- Holds the rear spike of a combat robot and passes its thrust into two axle blocks.
- Load: 300 N inward along the spike, at the beam's middle.
- The spike has an M4 thread. Its lock nut tightens on the beam's outer face.
- The beam lies flat against the inside of the rear plate. All sizes are in mm from the spike's axis.
- The blocks' faces are 5 behind the plate and reach from 28 to 61 on each side. M4 screws at 38 and 51 pass through the plate and the beam into them.
- Side walls begin at 61. From 40 outward, folded tabs leave a gap 17 high.
- A circuit board lies 18 behind the plate. A plug in front of it, with its sleeve, begins 9.5 below the axis.
- One a year.

This is a short beam loaded in the middle and supported by the blocks, 56 mm apart. The 300 N blow gives 150 N x 28 mm = 4.2 N m.

It is sawn from 6061 bar and milled, which suits a single piece. The middle 51 mm is 10 mm deep, giving the M4 thread 2.5 diameters of length. Beside the hole, 10 mm of width is left, so the stress is 4200 / 167 = 25 MPa. The ends are milled down to 5 mm to fill the space between plate and blocks, with a 2 mm radius in the step.

The height is 14 mm, which leaves 1.5 mm to the tabs above and below and 2.5 mm to the plug's sleeve. At 116 mm long, it stops 3 mm short of each wall. Four plain 4.5 mm holes let the screws clamp plate, beam and blocks together.

The part in OpenSCAD (millimetres):

```openscad
// Rear beam.

$fn = 96;

m4_clear = 4.5;
spike_d = 4;
end_screws = [38, 51];
beam_l = 116;
beam_h = 14;
beam_t = 5;
beam_depth = 10;
beam_middle = 51;
beam_r = 2;
eps = 0.01;

module rectangle_rounded(l, w, r) {
    offset(r = r)
        offset(delta = -r)
            square([l, w], center = true);
}

// Side view: thin ends, full depth in the middle
module beam_profile() {
    difference() {
        translate([-beam_l / 2, -beam_depth])
            square([beam_l, beam_depth]);
        for (way = [-1, 1])
            translate([way * (beam_middle + beam_l) / 2, -beam_t - beam_depth / 2])
                rectangle_rounded(beam_l, beam_depth, beam_r);
    }
}

module hole(d) {
    translate([0, 0, -beam_depth - eps])
        cylinder(d = d, h = beam_depth + 2 * eps);
}

difference() {
    rotate([90, 0, 0])
        linear_extrude(height = beam_h, center = true)
            beam_profile();

    hole(spike_d);
    for (x = end_screws, way = [-1, 1])
        translate([way * x, 0, 0])
            hole(m4_clear);
}
```
